Close the underside of an optical plug's housing and carry its latch post. In mm, forward and up from stop face and underside, the housing's opening is 11.9 wide from -10 to 37.1, 13.55 wide below height 2 from 0 to 35.9, with side notches 1.2 long in front, 1 to 2 up, and M1.6 threads at 3.4, ±4.2, 2.9 up. A board lies at height 2.25 under ledges at 12, 25.5 and 33.5; a 10 x 7 x 1 thermal pad at 25.5 is squeezed to 0.8. The cage pulls with 90 N on a post 2.65 wide, 2.6 long and 0.65 deep, catch face at 2.5. A 0.3 thick slider with wings 10.9 wide moves back 3 against two 1.8 springs; its 5 wide fork, tips sloping 26 degrees, must be driven down. A 0.2 cover closes the slider's groove from below, with notches 1.5 wide at ±4.95, open to the rear from -8.9. Centred 5 up, a 6 thick cable boot lies behind the housing's rib, which runs from -7.2 to -6.2; a cable anchor's 3 thick neck sits in the rib, and its hexagon, 4.5 across flats and 1.2 long, in front of it. A 0.05 shield collar, sunk 0.15 under the skin between 0 and 9.7 and open 6.6 wide below, has 1.1 holes at 8.2, ±4.5. Yearly need: 200,000; 0 to 70 °C.

Post, ramps, pockets and ribs all lie along one direction, so a nickel-plated zinc die casting forms them in one shot. The post's triangular root is 4.2 mm², so 90 N gives 21 MPa in shear. A 25 degree ramp on its front pushes the cage's tongue aside.

Two hooks enter the housing's notches, so two screws at the rear are enough. The rear is 2.9 mm thick to house the screw heads, the spring pockets and the 26 degree ramps beside the post. The slider runs in a groove 0.4 mm deep, and its wings stop after 3 mm on the groove's step, which two heels extend downward.

Six ribs, 0.6 mm across, reach 0.02 mm past the board's lower face and crush as they clamp it. That holds for a board of full thickness only: one of 0.9 mm, the thin end of the usual ±0.1 mm, clears the ribs by 0.08 mm, and the pad alone, still squeezed by 0.1 mm, presses it on the ledges. The pad's nest has its floor at 1.45 mm, which leaves the 0.8 mm gap. Two 1 mm pegs pass through the shield's holes and are peened to 1.4 mm.

CAD program (FreeCAD, mm):

```python
"""Base."""

import FreeCAD as App
import Part
from FreeCAD import Vector
from math import cos, radians, sin, tan

WIDTH, HEIGHT, NOSE = 13.55, 8.55, 47.5
MOUTH = NOSE - 10.4  # open underneath from here on
POST_X, POST_L, POST_W, POST_H = NOSE - 45, 2.6, 2.65, 0.65
CARD_W = 9.2
CARD_Z = 2.25
HEAD_L = 10
HEAD_DRAFT = 0.15
SEAM, HOOK_L, HOOK_Z = 2, 1.2, 1
DRAFT, PLAY = 1.5, 0.05
ROOM_W = 11.9
WALL = 1
FLOOR = 0.8
DECK_Z = 2.9
DECK_END = 9.2
RIB_X = -7.2  # rear face of the rib that takes the cable's pull
SCREWS = [(3.4, 4.2), (3.4, -4.2)]
SCREW_D = 1.6
SCREW_SEAT = 1.5
SCREW_HEAD = 3.2
LEDGES, LEDGE_Y, CRUSH = (12, 25.5, 33.5), 5.1, 0.02  # the board's seats, and how far the base's ribs bite into it
COLLAR_T, COLLAR_R, COLLAR_END, COLLAR_GAP, RECESS = 0.05, 0.3, 9.7, 6.6, 0.2
COLLAR_W, COLLAR_H = WIDTH - 2 * RECESS, HEIGHT - 2 * RECESS
PEG_X, PEG_Y, PEG_D, PEG_HEAD, PEG_HEAD_T = 8.2, 4.5, 1, 1.4, 0.1  # the base's pegs are peened over the collar's feet
STROKE = 3
SLIDER_T = 0.3
GROOVE = 0.4
TINE_OUT = 2.5
TINE_KNEE = 5
TINE_H = 1.4
TINE_LEG = 60
TINE_TIP = 0.8
RAMP = 26
SPRING_D = 1.8
SPRING_L = 7
SPRING_X, SPRING_Y, SPRING_Z = -9, 3.6, 1.3
LUG_X = SPRING_X + SPRING_L
LUG_L = 1.3
PLATE_W, WING_X, WING_Y = 8.6, -6.1, 5.45  # the plate is the springs' floor
STOP_X, HEEL_W, HEEL_H = WING_X - STROKE, 1.1, 0.4  # the wings' stop reaches down past the cover
HEEL_Y = PLATE_W / 2 + 0.1 + HEEL_W / 2
AXIS_Z = 5
BOOT_D = 6
ANCHOR_NECK = 3
HEX_L = 1.2
PAD_X = 25.5
PAD_L = 10
PAD_W = 7
PAD_GAP = 0.8
SIDES = (1, -1)


def rounded(length, width, radius, x, z):
    """A rectangle with rounded corners."""
    a, b = length / 2 - radius, width / 2 - radius
    corners = [(a, b), (-a, b), (-a, -b), (a, -b)]
    arcs = [
        Part.makeCircle(radius, Vector(x + u, v, z), Vector(0, 0, 1), 90 * i, 90 * i + 90)
        for i, (u, v) in enumerate(corners)
    ]
    edges = []
    for i, arc in enumerate(arcs):
        following = arcs[(i + 1) % 4]
        edges += [arc, Part.makeLine(arc.valueAt(arc.LastParameter), following.valueAt(following.FirstParameter))]
    return Part.Wire(edges)


def drafted(length, width, radius, x, z, height, draft):
    """A rounded block that widens upwards by the draft angle."""
    grow = height * tan(radians(draft))
    bottom = rounded(length, width, radius, x, z)
    top = rounded(length + 2 * grow, width + 2 * grow, radius + grow, x, z + height)
    return Part.makeLoft([bottom, top], True, True)


def block(x0, x1, width, z0, z1, y=0):
    """A box from x0 to x1 and z0 to z1, centred on y."""
    return Part.makeBox(x1 - x0, width, z1 - z0, Vector(x0, y - width / 2, z0))


def side_profile(points, y, depth):
    """A polygon of (x, z) points, extruded from y by depth."""
    corners = [Vector(x, y, z) for x, z in points]
    return Part.Face(Part.makePolygon(corners + corners[:1])).extrude(Vector(0, depth, 0))


def collar_recess():
    """The band that both shells give up to the collar."""
    collar = block(0, COLLAR_END + PLAY, COLLAR_W, RECESS, HEIGHT - RECESS)
    long_edges = [e for e in collar.Edges if abs(e.tangentAt(e.FirstParameter).x) > 0.99]
    collar = collar.makeFillet(COLLAR_R, long_edges)
    return block(0, COLLAR_END + PLAY, WIDTH + 2, -1, HEIGHT + 1).cut(collar)


CREST_X = TINE_KNEE + TINE_H / tan(radians(TINE_LEG))
TINE = [(POST_X - 0.2, 0), (TINE_KNEE, 0), (CREST_X, TINE_H), (CREST_X + TINE_TIP * cos(radians(RAMP)), TINE_H + TINE_TIP * sin(radians(RAMP)))]
peened = True

inside = ROOM_W - 2 * PLAY

# Tray; its two hooks wedge on the housing's lips as it swings shut
lip, tip = MOUTH - HOOK_L, MOUTH - 2 * PLAY
base = side_profile(
    [(2 * PLAY, 0), (lip - 3 * PLAY, 0), (lip - 3 * PLAY, HOOK_Z), (tip - 0.4, HOOK_Z), (tip, HOOK_Z + 0.15),
     (tip, SEAM - 0.2), (lip, SEAM), (2 * PLAY, SEAM)],
    -WIDTH / 2,
    WIDTH,
)
base = base.fuse(block(0, MOUTH, inside, 0, CARD_Z - 2 * PLAY))
base = base.fuse(block(-HEAD_L + HEAD_DRAFT, DECK_END - 0.2, inside, 0, DECK_Z))
base = base.cut(collar_recess())
base = base.fuse(block(0, COLLAR_END + PLAY, COLLAR_GAP - 0.2, 0, FLOOR)).removeSplitter()
room = drafted(MOUTH - DECK_END - 2 * WALL, 2 * LEDGE_Y, 0.8, (DECK_END + MOUTH) / 2, FLOOR, CARD_Z, DRAFT)
base = base.cut(room)
base = base.cut(block(MOUTH - 2 * WALL, MOUTH, CARD_W - 1, CARD_Z - 0.3, CARD_Z))  # clears the tracks

# Crush ribs that clamp the board against the housing's ledges
ribs = [
    Part.makeCylinder(0.3, CARD_Z + CRUSH - SEAM, Vector(x, s * (LEDGE_Y + 0.4), SEAM))
    for x in LEDGES
    for s in SIDES
]
base = base.fuse(ribs)

# Nest of the thermal pad, saddles of boot and anchor
nest = drafted(PAD_L + 1.8, PAD_W + 1.8, 1.5, PAD_X, FLOOR, 1, -5)
pad = Part.Face(rounded(PAD_L + 0.4, PAD_W + 0.4, 0.8, PAD_X, CARD_Z - PAD_GAP)).extrude(Vector(0, 0, PAD_GAP))
boot = Part.makeCylinder(BOOT_D / 2, HEAD_L + RIB_X, Vector(-HEAD_L, 0, AXIS_Z), Vector(1, 0, 0))
base = base.fuse(nest).cut(pad).cut(boot)
base = base.fuse(block(RIB_X + 0.1, RIB_X + WALL - 0.1, ANCHOR_NECK - 0.3, DECK_Z, AXIS_Z - ANCHOR_NECK / 2 - PLAY))
base = base.cut(block(RIB_X + WALL - 0.1, RIB_X + WALL + HEX_L + 0.4, ANCHOR_NECK - 0.3, DECK_Z - 0.7, DECK_Z))

# Slider groove with its stops, ramps and spring pockets
groove = (
    block(-HEAD_L, TINE_KNEE, 2 * TINE_OUT + 0.2, 0, GROOVE)
    .fuse(block(-HEAD_L, STOP_X, PLATE_W + 0.2, 0, GROOVE))
    .fuse(block(STOP_X, LUG_X + LUG_L, 2 * WING_Y + 0.2, 0, GROOVE))
    .cut(block(POST_X, TINE_KNEE + 1, POST_W, 0, GROOVE))
    .removeSplitter()
)
base = base.cut(groove)
crest, high = TINE[-1][0], TINE[-1][1] + GROOVE / 2 + (SLIDER_T / 2 + 0.01) / cos(radians(RAMP))
foot = crest - (high - GROOVE) / tan(radians(RAMP))
for s in SIDES:
    ramp = side_profile(
        [(foot, 0), (crest + 0.5, 0), (crest + 0.5, high), (crest, high), (foot, GROOVE)],
        s * POST_W / 2,
        s * (TINE_OUT + 0.1 - POST_W / 2),
    )
    base = base.cut(ramp)
    base = base.cut(block(SPRING_X, LUG_X + LUG_L, SPRING_D + 0.2, 0, SPRING_Z + SPRING_D / 2 + 0.1, s * SPRING_Y))
    base = base.fuse(block(-HEAD_L + HEAD_DRAFT, STOP_X, HEEL_W, -HEEL_H, 0, s * HEEL_Y))

# Latch post (SFF-8432): a triangle with a lead-in ramp and a square catch face
post_end = POST_X + POST_L
post_side = side_profile(
    [(POST_X, 0), (post_end, 0), (post_end, -0.05),
     (post_end - (POST_H - 0.05) / tan(radians(25)), -POST_H), (POST_X, -POST_H)],
    -POST_W,
    2 * POST_W,
)
outline = Part.makePolygon([
    Vector(POST_X, -POST_W / 2, 0),
    Vector(post_end, -0.3, 0),
    Vector(post_end, 0.3, 0),
    Vector(POST_X, POST_W / 2, 0),
    Vector(POST_X, -POST_W / 2, 0),
])
post = Part.Face(outline).extrude(Vector(0, 0, -POST_H)).common(post_side)
base = base.fuse(post)

# Pegs for the collar's feet, and screw holes
pegs = [(PEG_X, s * PEG_Y) for s in SIDES]
d = PEG_HEAD if peened else PEG_D
head_t = PEG_HEAD_T * (PEG_HEAD / d) ** 2
for x, y in pegs:
    base = base.fuse(Part.makeCylinder(PEG_D / 2, COLLAR_T, Vector(x, y, RECESS - COLLAR_T)))
    base = base.fuse(Part.makeCylinder(d / 2, head_t, Vector(x, y, RECESS - COLLAR_T - head_t)))
for x, y in SCREWS:
    base = base.cut(Part.makeCylinder((SCREW_D + 0.2) / 2, DECK_Z, Vector(x, y, 0)))
    base = base.cut(Part.makeCylinder((SCREW_HEAD + 0.2) / 2, SCREW_SEAT, Vector(x, y, 0)))

result = base.removeSplitter()
Part.show(result)
```
